The left-handed propeller of a twin-screw bait boat turns on a 4 mm shaft inside a cage of 66 mm bore. From the 8 mm shim on which its front face seats, a cross pin 1.5 mm thick and 8 mm long lies 2 mm aft, and the 4 mm diameter ends 11.9 mm aft. An M3 thread starts 13.5 mm aft, for a 9 mm washer and a nut that clamp the hub. The motor gives 0.23 N m at up to 7,160 rpm, and 0.3 N m at its peak; loaded running is at 2,100 rpm, with 5 N of thrust wanted. It works in fresh water with weed and grit, and must also push astern. Make 4,000 a year.

Twisted blades in these numbers are best moulded, and PA6-GF30 gives thin blades stiffness in water without corrosion.

A 60 mm diameter leaves 3 mm to the cage all round. Four blades of 48 mm pitch advance 35 × 0.048 = 1.7 m/s at 2,100 rpm before slip, enough for a slow, heavy boat. Measured square to their faces, the blades taper from about 2 mm thick at the hub to about 1 mm at the tip. Both faces are curved alike, so the propeller also works astern. Seen along the shaft no blade overlaps the next, so the mould can open along the shaft.

The hub is 12 mm across and 14 mm long, so the washer clamps the hub and not the shaft's step. A slot 3.5 mm deep in its front face takes the cross pin. The pin's ends bear about 6 mm apart: at the motor's peak, 300 / 6 = 50 N on 2 × 1.5 mm, or 17 MPa.

The model, in build123d:

```python
"""Port propeller. z runs aft along the shaft, and z = 0 is the middle of the hub, 7 mm aft of the shim."""

import math
from build123d import *

PROP_D = 60
PROP_PITCH = 48
BLADES = 4
PROP_BORE = 4
HUB_L = 14
HUB_D = 12
DRIVE_PIN_D = 1.5
DRIVE_PIN_L = 8
HUB_SLOT = 3.5


def turned(profile):
    """A solid of revolution about z, from the (r, z) corners of its half section."""
    with BuildPart() as part:
        with BuildSketch(Plane.XZ):
            Polygon(*profile, align=None)
        revolve(axis=Axis.Z)
    return part.part


def tub(x0, x1, half_width, radius, z0, z1, draft, floor_radius=0.0):
    """A drafted block with round corners, of the given plan at z0 and opening out toward z1."""
    with BuildPart() as part:
        with BuildSketch(Plane.XY.offset(z0)):
            with Locations(((x0 + x1) / 2, 0)):
                RectangleRounded(x1 - x0, 2 * half_width, radius)
        block = extrude(amount=z1 - z0, mode=Mode.PRIVATE)
        sides = [f for f in block.faces() if abs(f.normal_at().Z) < 0.5]
        add(block.solid().draft(sides, Plane((0, 0, z0), z_dir=(0, 0, z0 - z1)), draft))
        if floor_radius:
            fillet(part.edges().group_by(Axis.Z)[0 if z1 > z0 else -1], floor_radius)
    return part.part


BLADE = ((4, 3.2, 3.4), (9, 7.3, 2.8), (14, 10.2, 2.3), (19, 11.2, 1.9), (24, 10.3, 1.6), (28, 7.4, 1.3), (30.2, 3.6, 1.1))  # radius, half width across the shaft, thickness along the shaft
BLADE_EDGE = 0.9


def blade_slope(x):
    """The pitch is even, but eased at the root."""
    return PROP_PITCH / (2 * math.pi * max(x, 6))


hand = -1

with BuildPart() as blade:
    for x, half, thick in BLADE:
        rise = hand * half * blade_slope(x)
        with BuildSketch(Plane.YZ.offset(x)):
            with BuildLine():
                faces = [Bezier((-half, way * BLADE_EDGE / 2 - rise), (0, way * (thick - BLADE_EDGE / 2)), (half, way * BLADE_EDGE / 2 + rise)) for way in (-1, 1)]
                for end in (0, 1):
                    Line(faces[0] @ end, faces[1] @ end)
            make_face()
    loft()
    Cylinder(PROP_D / 2, 2 * HUB_L, mode=Mode.INTERSECT)
with BuildPart() as prop:
    add(turned([(0, -HUB_L / 2), (HUB_D / 2 - 0.08, -HUB_L / 2), (HUB_D / 2, 0), (HUB_D / 2 - 0.08, HUB_L / 2), (0, HUB_L / 2)]))
    with PolarLocations(0, BLADES):
        add(blade.part)
    with BuildSketch():
        Circle(PROP_BORE / 2)
    extrude(amount=HUB_L / 2, both=True, taper=-0.55, mode=Mode.SUBTRACT)
    add(tub(-DRIVE_PIN_L / 2 - 0.4, DRIVE_PIN_L / 2 + 0.4, DRIVE_PIN_D / 2 + 0.05, 0.3, HUB_SLOT - HUB_L / 2, -HUB_L / 2, 1), mode=Mode.SUBTRACT)

result = prop.part
```
